The sheet-metal cover at the rear of an orchard machine stands clear of the tub's wall and needs four fixed points. Design the point; measure from the wall's outer face.

- The wall is 8 mm steel, and nothing may stand proud on its inside.
- The cover is 2 mm thick, with its inner face 23 mm from the wall. It has 9 mm holes for M8 × 16 button-head screws.
- The lower edge of another plate runs 12 mm above the screw's axis.
- Someone who leans on the cover puts about 250 N on each point, in any direction.
- The cover comes off often, and its screws are reached only from outside.
- 1,200 pieces a year.

The plate above settles the diameter: 20 mm leaves 2 mm under its edge. At 23 mm from the wall, 250 N gives 5.8 N m and under 10 MPa, so mild steel S235 is enough, and it welds well.

A spigot of 12 mm diameter and 3 mm length drops into a hole in the wall and holds the boss in place for welding. It ends inside the 8 mm wall, so the inside stays flat.

The M8 thread goes right through all 26 mm, and the screw uses 14 of them. On so short a piece the welding heat reaches the thread, so it is drilled and tapped afterwards. The rest is turned and parted off the bar.

The model, in OpenSCAD:

```openscad
// Rear box boss.

$fn = 96;

TUB_Y = 250;
STANDOFF_D = 20;
STANDOFF_PILOT = [12, 3];
PANEL_T = 2;
BOX_Y = 275;

length = BOX_Y - PANEL_T - TUB_Y;
lead = 0.5;
bore_d = 8;
eps = 0.01;

// A round step from z = start to end, with a lead-in at the low end and, if asked, at the high end.
module step(d, start, end, high = lead) {
    rotate_extrude()
        polygon([
            [0, start],
            [d / 2 - lead, start],
            [d / 2, start + lead],
            [d / 2, end - high],
            [d / 2 - high, end],
            [0, end]
        ]);
}

module standoff(length) {
    difference() {
        union() {
            // The pilot runs on into the body.
            step(STANDOFF_PILOT[0], -STANDOFF_PILOT[1], 1, high = lead);
            step(STANDOFF_D, 0, length);
        }
        translate([0, 0, -STANDOFF_PILOT[1] - eps])
            cylinder(d = bore_d, h = length + STANDOFF_PILOT[1] + 2 * eps);
    }
}

standoff(length);
```
